Three removable magazines in an analyzer each hold 45 test cards, 75 × 20 × 4.5 mm and 0.2 kg in all. Design the left half, which is bonded to its mirror image at the plane x = 0; 1,200 are needed a year. Heights are from the shelf it slides on, and y runs rearward from the front face of a steel bulkhead that it passes through and must stop against. The cards lie from y = 5 to 80. A hook 9 wide runs along the middle, its top at height 12, and pulls out the lowest card rearward onto a bed at height 8. Guides leave 12.9 beside the middle, and 15.3 below height 2.4. The bulkhead's slot is 27 wide, 31 below height 3, and ends at height 219. A ball plunger in the guide on the right holds the magazine in: its ball, 3.5 across, snaps into a dimple 0.7 deep in the right half's side, at y = 68 and height 7. The left half has the same dimple, as its mirror image. A closed door lies at y = -14, and the operator pulls the magazine out forward.

One card must leave and the next must stay. The cards rest on a ledge drawn at height 8.3, just above the bed, so each steps down. The sole is drawn 0.15 above the shelf; once the magazine lies on it, the ledge is at 8.15 and the step is 0.15. The ledge stops 5 mm from the middle, which gives the hook a 10 mm slot between the halves. Over the ledge the rear gate is 5.6 mm high at the middle and 5.05 at the wall: enough for one card of 4.5, not for two. A lip at the front keeps the lowest card from sliding forward.

Walls are 2 mm, with 0.5 mm of play beside the cards. A foot 1.5 mm thick reaches out to 15 and runs under the guides. In front, a flat grip 80 mm high stands out for the fingers, with a cross rib that meets the bulkhead.

Split at the middle, the half is an open shell that a mould draws sideways without slides. ABS moulds accurately and bonds well.

The part in CadQuery (millimetres):

```python
"""Magazine left, in the analyzer's y and z: the shelf is at z = 220, the bulkhead's front face at y = 122. x is from the magazine's middle."""

import math
import cadquery as cq

SEAM_Y = 122
MOULD_DRAFT, SHUT_DRAFT = 0.7, 3  # of moulded walls; of the edges along which a mould's halves shut on each other
CARD_Z = 228
MAG_HALF = 15
NOTCH_Z = 220
MAG_Y, MAG_WALL, MAG_INSIDE, MAG_TOP, MAG_GRIP, MAG_GATE = (124.5, 204.5), 2, 10.5, 438, (108.6, 300, 380), 233.9
LEDGE_Z = CARD_Z + 0.3
DETENT_AT = (190, 227)
DETENT_BALL = (3.5, 1)
DIMPLE = 0.7
HOOK_SLOT = 10


def tan(degrees):
    return math.tan(math.radians(degrees))


def along_y(corners, y0, y1):
    """Extrudes an (x, z) outline."""
    return cq.Workplane("XZ", origin=(0, y0, 0)).polyline(corners).close().extrude(y0 - y1)


def along_z(corners, z0, z1):
    """Extrudes an (x, y) outline."""
    return cq.Workplane("XY", origin=(0, 0, z0)).polyline(corners).close().extrude(z1 - z0)


def drafted_block(x0, x1, y0, y1, z0, z1):
    """A block that narrows from x0 to x1 with the mould's draft."""
    width, height, narrowing = y1 - y0, z1 - z0, 2 * abs(x1 - x0) * tan(MOULD_DRAFT)
    return (
        cq.Workplane("YZ", origin=(x0, (y0 + y1) / 2, (z0 + z1) / 2))
        .rect(width, height)
        .workplane(offset=x1 - x0)
        .rect(width - narrowing, height - narrowing)
        .loft()
    )


def magazine_body(depth, inset_, r):
    """The left half's outside or inside, with its draft."""
    front, rear, lean = MAG_Y[0] + inset_, MAG_Y[1] - inset_, depth * tan(MOULD_DRAFT)
    plan = [(0, front), (-depth, front + lean), (-depth, rear - lean), (0, rear)]
    return along_z(plan, NOTCH_Z, MAG_TOP).edges("|Z").edges("<X").fillet(r)


def magazine_gate():
    """From the front: all that is open between the side walls, up to the gate."""
    return [(0, NOTCH_Z - 40), (0, MAG_GATE), (-MAG_INSIDE, MAG_GATE - MAG_INSIDE * tan(SHUT_DRAFT)), (-MAG_INSIDE, NOTCH_Z - 40)]


def magazine_height():
    """From the front: its sole is drawn 0.15 above the shelf, and its top leans, for the mould shuts along it."""
    sole = NOTCH_Z + 0.15
    return [(0, sole), (0, MAG_TOP), (-MAG_HALF, MAG_TOP - MAG_HALF * tan(SHUT_DRAFT)), (-MAG_HALF, sole)]


(front, rear), (grip, low, high), wall, outer, gap = MAG_Y, MAG_GRIP, MAG_WALL, MAG_INSIDE + MAG_WALL, HOOK_SLOT / 2

half = (
    magazine_body(outer, 0, 1.5 * wall)
    .intersect(along_y(magazine_height(), front - 1, rear + 1))
    .cut(magazine_body(MAG_INSIDE, wall, wall / 2))
    .cut(along_y(magazine_gate(), front - 50, rear + 50))
)

# over its root the cards leave room for a small radius only
under, fall = LEDGE_Z - wall, (MAG_INSIDE - gap) * tan(MOULD_DRAFT)
section = [
    (-MAG_INSIDE, under - wall),
    (-MAG_INSIDE, under),
    (-gap, under + fall),
    (-gap, LEDGE_Z - fall),
    (-MAG_INSIDE, LEDGE_Z),
    (-MAG_INSIDE, LEDGE_Z + wall),
    (-MAG_INSIDE - 1, LEDGE_Z + wall),
    (-MAG_INSIDE - 1, under - wall),
]
ledge_plan = [
    (0, front + 0.6),
    (-MAG_INSIDE, front + 0.45),
    (-outer, front + wall),
    (-outer, rear - wall),
    (-MAG_INSIDE, rear - 0.45),
    (0, rear - 0.6),
]
middle = (front + rear) / 2
ledge = (
    along_y(section, front, rear)
    .edges(cq.selectors.NearestToPointSelector((-MAG_INSIDE, middle, under)))
    .fillet(wall / 2)
    .edges(cq.selectors.NearestToPointSelector((-MAG_INSIDE, middle, LEDGE_Z)))
    .fillet(wall / 4)
    .intersect(along_z(ledge_plan, NOTCH_Z, MAG_GATE))
)
half = half.union(ledge)

# keeps the lowest card from sliding forward
half = half.union(drafted_block(-MAG_INSIDE, -gap - 0.2, front + 0.6, front + wall, LEDGE_Z - 1, MAG_GATE + 1))

foot = cq.Workplane("XY", origin=(-MAG_HALF, front + 0.4, NOTCH_Z + 0.5)).box(
    MAG_HALF - MAG_INSIDE, rear - front - 0.8, wall - 0.5, centered=False
)
half = half.union(foot)

grip_plate = (
    cq.Workplane("XY", origin=(-wall, grip, low))
    .box(wall, front + 1 - grip, high - low, centered=False)
    .edges("|X")
    .edges("<Y")
    .fillet(4)
)
half = half.union(grip_plate)

# stops on the bulkhead
half = half.union(drafted_block(-wall, -MAG_HALF, SEAM_Y - wall, SEAM_Y, low, high))

# the grip's roots
half = (
    half.edges("|Z")
    .edges(cq.selectors.BoxSelector((-wall - 0.01, grip + 1, low), (-wall + 0.01, front + 1, high)))
    .fillet(wall / 2)
)

# the detent's dimple, and the ramp that leads the ball to it
(y, z), r = DETENT_AT, DETENT_BALL[0] / 2 + 0.02
half = half.cut(cq.Workplane("YZ", origin=(DIMPLE + 0.02 - outer - r, y, z)).sphere(r))
half = half.cut(along_z([(-outer, rear - 6), (DIMPLE + 0.3 - outer, rear + 1), (-outer, rear + 1)], z - 2, z + 2))

result = half
```
